- What it does: carries a finned rubber brush and a foam ring, and turns them. It is one half of a pool robot's scrubbing roller.
- Datum: the driven end; distances run along the roller's axis.
- Ends: plugs 51.7 mm across close both ends, 15 mm deep at the driven end and 9 mm at the other. Their seats are 191.8 mm apart. Each has four slots, 2 mm wide, for taking torque. Five 7 mm holes in the driven end's plug let water in and air out; the other plug has none.
- Through the middle runs a fixed 8 mm axle, which must not be touched.
- Foam ring: from 0 to 40 mm, bore 52 mm unstretched. Brush: from 40 to 192 mm, bore 54.4 mm unstretched, with a 3.3 mm wall and two 4 mm holes in one line at 87 and 135 mm. Both are to be stretched on.
- Torque: up to 4.4 N m, in both directions.
- It works under water; trapped air would upset the robot's trim.
- 40,000 a year.

A tube answers this, and ABS moulds it cheaply and stands the water. The tool parts lengthwise, and a slide cores each end up to a 2.4 mm web at half length. That halves the cores' length and keeps the tube round.

- The outside is 56 mm, which stretches the foam by 8% and the brush by 3%. The bore is 51.6 mm at the mouths, a light press on the plugs, with a 2.2 mm wall.
- Four ribs inside each end, 1.3 mm wide and 1.8 mm high, enter the plugs' slots. At 4.4 N m and a radius of 25 mm each takes about 44 N.
- Two 4 mm pegs, 2 mm high, key the brush. If they took all the torque, each would see 4.4/0.028/2 = 79 N, or 6 MPa in shear.
- The web has a 10 mm hole for the axle and four 7 mm holes for water. A sealed core would hold 0.38 litre of air and lift with nearly 4 N.

CAD program (build123d, mm):

```python
"""Brush core. Its driven end lies at z = 0, and the core runs from there toward -z."""

from math import cos, radians, sin, tan
from build123d import *

DRAFT = 0.7
ROLLER_HALF = 158
SPLIT_X = -35
CORE_D = 56
CORE_BORE = 51.6
AXLE_D = 8
BRUSH_PEGS = (-87, -135)
BRUSH_PEG_D = 4
CORE_KEYS = 4
FLOOD_R = 18.5
FLOOD_D = 7
X, Y, Z = Vector(1, 0, 0), Vector(0, 1, 0), Vector(0, 0, 1)
CUT = Mode.SUBTRACT
BOTH = (1, -1)


def lean(length, draft=DRAFT):
    return length * tan(radians(draft))


def polar(r, angle):
    return r * cos(radians(angle)), r * sin(radians(angle))


def quarters(x, y):
    return [(a * x, b * y) for a in BOTH for b in BOTH]


def post(at, way, d, length, draft=DRAFT):
    """A boss, or the pin that cores a hole: d across at its root, narrowing along way."""
    plane = Plane(at, z_dir=way)
    return Solid.make_cone(d / 2, d / 2 - lean(length, draft), length, plane) if draft else Solid.make_cylinder(d / 2, length, plane)


def pad(at, way, size, length, r=0, draft=DRAFT):
    """A drafted block or pocket, size wide at its root; its first size lies along x (along y if it points along x)."""
    plane = Plane(at, x_dir=Y if abs(Vector(way).X) > 0.5 else X, z_dir=way)
    wires = []
    for run in (0, length):
        less = lean(run, draft)
        wire = Wire.make_rect(size[0] - 2 * less, size[1] - 2 * less)
        wires.append(plane.offset(run) * (wire.fillet_2d(r - less, wire.vertices()) if r else wire))
    return Solid.make_loft(wires, ruled=True)


BRUSH_CORE_L = ROLLER_HALF - SPLIT_X - 1.2
length = BRUSH_CORE_L
pegs = BRUSH_PEGS

deep = length / 2 - 1.2
with BuildPart() as core:
    Cylinder(CORE_D / 2, length, align=(Align.CENTER, Align.CENTER, Align.MAX))
    for z, way in ((0, -Z), (-length, Z)):
        keys = [pad((0, 0, z), way, (CORE_D, 1.3), deep + 1, 0, -0.55).rotate(Axis.Z, 180 * k / (CORE_KEYS // 2)) for k in range(CORE_KEYS // 2)]
        add(post((0, 0, z), way, CORE_BORE, deep, 0.55).cut(*keys) + post((0, 0, z), way, CORE_BORE - 3.6, deep, 0.55), mode=CUT)
    add([post((0, 0, 0), -Z, AXLE_D + 2, length, 0), *(post((x, y, 0), -Z, FLOOD_D, length, 0) for x, y in quarters(*polar(FLOOD_R, 45)))], mode=CUT)
    for z in pegs:
        add(post((CORE_D / 2 - 1, 0, z), X, BRUSH_PEG_D, 3, 0))

result = core.part
```
